This arm lets a drive wheel and a caster share load on an uneven floor. One hangs on each side of a driverless carrier, 400 a year.

Datum: the pivot, 90 mm above the floor.
- Pivot: a 25 mm pin, between bearing seats whose faces are 24 mm apart.
- Ahead: the drive hangs from a plate 96 mm long, centred 172 mm ahead, top face 48 mm above the pivot.
- Behind: the caster hangs from a plate 96 mm square, centred 163 mm behind, top face 45 mm above. Its wheel may trail 30 mm further back.
- Stops: two 20 mm pads, 62 mm ahead and behind, tops 49 mm below the pivot. The arm must land on them at 4 degrees.
- A cable clip needs an M4 thread 93 mm ahead and 47 mm up.

The drive wheel pushes up with 1.2 kN, 60 mm outboard of the arm, and along the floor with up to 0.7 kN. The caster carries 1.1 kN. Both plates are welded on.

All the loads lie near one upright plane, so the arm is a profile cut from 20 mm S235 plate. That leaves 2 mm to each bearing seat. The laser cuts the outline, then the pivot is bored to 25 mm and the clip's thread tapped.

The arm passes over both hanging plates and dips to the pivot between them. The weakest section is beside the drive plate, 24 mm deep. There the wheel gives 1.2 kN x 58 mm = 70 N m, and the floor force 0.7 kN x 150 mm = 105 N m. Over 20 x 24²/6 = 1,920 mm³ that is 91 MPa. The wheel stands 60 mm outboard, so the floor force also bends the arm sideways: 0.7 kN x 60 mm = 42 N m over 24 x 20²/6 = 1,600 mm³ is 26 MPa more. The wheel's 1.2 kN twists the arm with 72 N m, a shear of about 34 MPa. Taken together at one point, that is about 131 MPa. S235 of this thickness yields at 225 MPa, a margin of 1.7.

On the caster side the arm is 22 mm deep: 1.1 kN x 84 mm over 1,613 mm³ is 57 MPa.

The underside rises at 4 degrees each way from below the pivot. At the end of its swing it therefore lies flat on the pad instead of digging in with an edge.

The part in build123d (millimetres):

```python
"""Rocker arm, drawn lying flat: the pivot is the origin, x points to the rear, y upward, and z = 0 is the middle of the plate."""

import math
from build123d import *

BOTTOM = 25
BASE_T = 8
BASE_Z = BOTTOM + BASE_T
WHEEL_D = 160
AXLE_Z = WHEEL_D / 2
ROCKER_Y = 172
PIVOT_Z = 90
SWING = 4
CASTER_Y = 335
ARM_T = 20
CARRIER_T = 10
CASTER_H = 125
PIVOT_BEARING = (25, 52, 15)  # 6205-2RS
BUFFER_D = 20
BUFFER_H = 8
ROCKER_BUFFER = 62
CASE_UP = 48
ROCKER_CLIP_AT = (-93, 47)


def tan(degrees):
    return math.tan(math.radians(degrees))


def outline(points, plane=Plane.XY):
    """A face through corners (x, y), or (x, y, radius) where they are rounded."""
    area = sum(a[0] * b[1] - a[1] * b[0] for a, b in zip(points, [*points[1:], points[0]]))
    with BuildSketch(plane) as sketch:
        Polygon(*[p[:2] for p in points[:: 1 if area > 0 else -1]], align=None)
        for x, y, radius in (p for p in points if len(p) == 3):
            fillet(sketch.vertices().sort_by_distance((x, y, 0))[0], radius)
    return sketch.sketch


def holes(points, diameter, plane=Plane.XY, depth=None):
    with Locations(*[plane.location * Pos(x, y) for x, y in points]):
        Hole(diameter / 2, depth)


def heel(buffer_at):
    """The underside of an arm. It rises from under the pivot, so that it lands flat on a buffer at the end of its swing."""
    low, reach = (BASE_Z + BUFFER_H - PIVOT_Z) / math.cos(math.radians(SWING)), buffer_at + BUFFER_D / 2 + 4
    return [(-reach, low + reach * tan(SWING), 3), (0, low), (reach, low + reach * tan(SWING), 3)]


def pivot_bore():
    holes([(0, 0)], PIVOT_BEARING[0])


drive, caster = AXLE_Z + CASE_UP + CARRIER_T - PIVOT_Z, CASTER_H + CARRIER_T - PIVOT_Z
wheel_x, caster_x, under = -ROCKER_Y, CASTER_Y - ROCKER_Y, heel(ROCKER_BUFFER)
with BuildPart() as arm:
    extrude(outline([(wheel_x - 38, drive), (wheel_x + 58, drive, 5), (wheel_x + 58, 20, 20), *under, (under[-1][0], -8, 20), (caster_x - 54, caster - 16, 8), (caster_x - 54, caster, 4), (caster_x + 30, caster),
                     (caster_x + 30, caster + 12, 4), (caster_x + 12, caster + 22, 10), (caster_x - 68, caster + 22, 30), (36, 28, 30), (-36, 28, 30), (wheel_x + 82, drive + 24, 16), (wheel_x - 24, drive + 24, 8), (wheel_x - 38, drive + 12, 4)]), ARM_T / 2, both=True)
    pivot_bore()
    holes([ROCKER_CLIP_AT], 4)

result = arm.part
```
